- Base of a carriage that rides a rail and carries a long sideways beam, two drives and the electrics.
- Datum: x from the rail's middle, y from the carriage's front.
- Rollers below, on 14 mm spigots 8 mm long: x ±147.5; y 63, 367, 407. On the left, eccentric spigots sit 1.5 mm further back.
- Upright beam plate, 12 mm thick, mid-plane y 387: M6 threads at x -115, -20, 50, 115; 5 mm dowels at x ±70.
- Rail drive: 33 mm pinion on axis (70.5, 262), put in from above, swinging 3.4 mm toward the middle. Bracket screws M5 at (43.5, 174) and (43.5, 307.5).
- Beam drive: M5 threads above at x -80 and 0, y 343.4. Its swinging plate, around y 333, dips about 2 mm below the deck.
- Housing: 331 x 427 mm inside. M4 screws through both side walls, at half the plate's thickness: y 30, 180, 330.
- Skirts below: M4 screws from above at x ±150, y 137 and 293.
- Electrics above: shelf pillars, M4 screws from below at x ±126, y 232 and 296; relay board, M3 screws at x -125, -50, 25, y 85 and 185; torch height controller, M4 screws at x 105, y 79 and 171.
- End of travel on the rail: two M8x1 limit sensors at x -91.4, y 247 and 277; below, a 12 mm stop button at (95.2, 262), with an M4 screw and a 7.9 mm spigot 2 mm long.
- Load: 223 N m roll, 42 kg.
- 300 a year.

Everything that must stay square meets in this piece: the rollers fix the direction of the rail, and the dowels fix the beam plate across it. So the outline is laser-cut from 10 mm 6061 plate, and then the roller seats and dowel holes are bored in one setting. The many threads need less accuracy and are cut in a jig.

At 330.6 x 426 mm it just fills the housing, whose walls screw into its edges.

The roll moment hardly bends the plate, because the rollers at y 367 and 407 stand only 20 mm from the mid-plane of the beam plate that brings it. At 10 mm thick, the plate is 2 mm deeper than the spigots are long, so the roller nuts clamp the plate and not the spigots.

A 40 mm window, centred at x 68, lets the pinion pass with its teeth on and leaves room for its swing. A pocket 3 mm deep takes the dip of the other drive's plate. The left roller seats are bored 1.5 mm further back, to suit the eccentrics.

CAD program (CadQuery, mm):

```python
"""Chassis."""

import cadquery as cq

SIDES = (-1, 1)
SHEET = 1.5
LEAD_IN = 0.5
GAP = 0.2
PITCH = {2: 0.4, 3: 0.5, 4: 0.7, 5: 0.8, 6: 1, 8: 1.25, 12: 1.5, 16: 1, 20: 1, 22: 1}
CLEAR = {2: 2.4, 3: 3.4, 4: 4.5, 5: 5.5, 6: 6.6, 8: 9}
SHAFT_X = 129.5
SEAT_X = 99
MODULE = 1.5
RACK_SIZE = 15
RACK_BACK = RACK_SIZE - MODULE
RACK_HOLE_BACK = 7.7
RACK_CBORE = (8, 5)
RAIL_PITCH_X = SEAT_X - RACK_BACK
RAIL_SCREW_X = RAIL_PITCH_X + RACK_HOLE_BACK
PINION_TEETH = 20
PINION_W = 14
PINION_L = 37
PINION_R = MODULE * PINION_TEETH / 2
STOP_SPIGOT = (7.9, 2)
SENSOR_D = 8
SENSOR_OFF = 15
TARGET_X = (RACK_SIZE + GAP) / 2 - SEAT_X
DOG_OUT = 2  # the carriage's button stands outside the rail's stops, clear of the pinion's teeth
CAR_W = 334
CAR_L = 430
CHASSIS_T = 10
CHASSIS_INSET = 2
CHASSIS_W, CHASSIS_L = CAR_W - 2 * (SHEET + GAP), CAR_L - 2 * CHASSIS_INSET
GUIDE_Y, GUIDE_T = 381, 12
GUIDE_MID = GUIDE_Y + GUIDE_T / 2
GUIDE_SCREW_X, DOWEL_X, DOWEL = (-115, -20, 50, 115), (-70, 70), (5, 16)
HOUSING_SCREW_Y = (30, 180, 330)
SKIRT_SCREW_X = 150
SKIRT_SCREW_Y = 78
ROLLER_REACH = 18
SPACER_SPIGOT = (14, 8)
ECCENTRIC = 1.5  # takes up the width tolerance of the extrusions
Y_PAIR_PITCH = 40
Y_PAIR = [GUIDE_MID + s * Y_PAIR_PITCH / 2 for s in SIDES]
Y_ROLLERS = [(s * (SHAFT_X + ROLLER_REACH), y) for s in (1, -1) for y in (CAR_L - Y_PAIR[0], *Y_PAIR)]
PINION_SHOULDER = 8
MOTOR_PLATE_T = 5.9
BRACKET_T = 15
BRACKET_FACE_SCREWS, BRACKET_EDGE_SCREWS = [(-45.5, -27), (88, -27)], (-30, 50)
Y_PINION_Y, X_PINION_X = 262, -50
Y_PINION_X = RAIL_PITCH_X - PINION_R
PINION_WINDOW, PINION_WINDOW_X, SWING_POCKET = 40, Y_PINION_X - 2.5, (100, 12, 3)
PILLARS = [(s * 126, y) for s in SIDES for y in (232, 296)]
BOARD_AT = (-50, 135)
BOARD_SCREWS = [(x, s * 50) for x in (-75, 0, 75) for s in SIDES]
HEIGHT_AT = (105, 125)
HEIGHT_SCREWS = 92
BEAM_Y = 338
BEAM_RACK_Y = 23


def corners(w, h):
    return [(i * w / 2, j * h / 2) for i in SIDES for j in SIDES]


def tapped(m, deep):
    """A thread of size m along -X, drilled two pitches deeper."""
    r = round(m - PITCH[m] + 0.01, 1) / 2
    depth = deep + 2 * PITCH[m]
    return (
        cq.Workplane("XY")
        .polyline([(0, 0), (0, m / 2), (-deep, m / 2), (-deep, r), (-depth, r), (-depth - 0.6 * r, 0)])
        .close()
        .revolve(360, (0, 0), (1, 0))
    )


X_DRIVE_Y = BEAM_Y + BEAM_RACK_Y + PINION_W - PINION_L - PINION_SHOULDER
Y_BRACKET_SCREWS = [(Y_PINION_X + v, Y_PINION_Y - u) for u, v in BRACKET_FACE_SCREWS]
X_BRACKET_SCREWS = [(X_PINION_X + u, X_DRIVE_Y + MOTOR_PLATE_T + BRACKET_T / 2) for u in BRACKET_EDGE_SCREWS]
SKIRT_SCREWS = [(x, CAR_L / 2 + y) for x, y in corners(2 * SKIRT_SCREW_X, 2 * SKIRT_SCREW_Y)]
BOARD_POSTS = [(BOARD_AT[0] + x, BOARD_AT[1] + y) for x, y in BOARD_SCREWS]
Y_SENSORS = [(TARGET_X, Y_PINION_Y + s * SENSOR_OFF) for s in SIDES]
HEIGHT_POSTS = [(HEIGHT_AT[0], HEIGHT_AT[1] + s * HEIGHT_SCREWS / 2) for s in SIDES]
SWING_POCKET_AT = (X_PINION_X, X_DRIVE_Y + MOTOR_PLATE_T / 2)
STOP_AT = (RAIL_SCREW_X + DOG_OUT, Y_PINION_Y)

# (diameter, points) of the plain and tapped holes through the deck
CHASSIS_HOLES = [
    (PINION_WINDOW, [(PINION_WINDOW_X, Y_PINION_Y)]),
    (SPACER_SPIGOT[0], [(x, y + ECCENTRIC * (x < 0)) for x, y in Y_ROLLERS]),
    (CLEAR[6], [(x, GUIDE_MID) for x in GUIDE_SCREW_X]),
    (CLEAR[5], X_BRACKET_SCREWS),
    (5, Y_BRACKET_SCREWS),
    (CLEAR[4], PILLARS + SKIRT_SCREWS),
    (4, HEIGHT_POSTS + [STOP_AT]),
    (SENSOR_D, Y_SENSORS),
    (3, BOARD_POSTS),
]

chassis = (
    cq.Workplane("XY")
    .center(0, CAR_L / 2)
    .rect(CHASSIS_W, CHASSIS_L)
    .extrude(CHASSIS_T)
    .edges("|Z")
    .fillet(3)
)

swing_pocket = (
    cq.Workplane("XY", origin=(*SWING_POCKET_AT, CHASSIS_T))
    .rect(*SWING_POCKET[:2])
    .extrude(-SWING_POCKET[2])
    .edges("|Z")
    .fillet(5)
)
chassis = chassis.cut(swing_pocket)

for diameter, points in CHASSIS_HOLES:
    chassis = (
        chassis.faces(">Z")
        .workplane(origin=(0, 0, CHASSIS_T))
        .pushPoints(points)
        .hole(diameter)
    )

# dowel holes with a lead-in
chassis = (
    chassis.faces(">Z")
    .workplane(origin=(0, 0, CHASSIS_T))
    .pushPoints([(x, GUIDE_MID) for x in DOWEL_X])
    .cskHole(DOWEL[0] - 0.02, DOWEL[0] + 2 * LEAD_IN, 90)
)

# housing screws in the long edges
for y in HOUSING_SCREW_Y:
    screw = tapped(4, 10).translate((CHASSIS_W / 2, y, CHASSIS_T / 2))
    chassis = chassis.cut(screw).cut(screw.mirror("YZ"))

# seat of the stop's spigot, from below
spigot_r, spigot_depth = RACK_CBORE[0] / 2, STOP_SPIGOT[1] + 0.3
stop_seat = (
    cq.Workplane("XZ", origin=(*STOP_AT, 0))
    .polyline([(0, 0), (spigot_r, 0), (spigot_r, spigot_depth), (0, spigot_depth + 0.6 * spigot_r)])
    .close()
    .revolve(360, (0, 0), (0, 1))
)

result = chassis.cut(stop_seat)
```
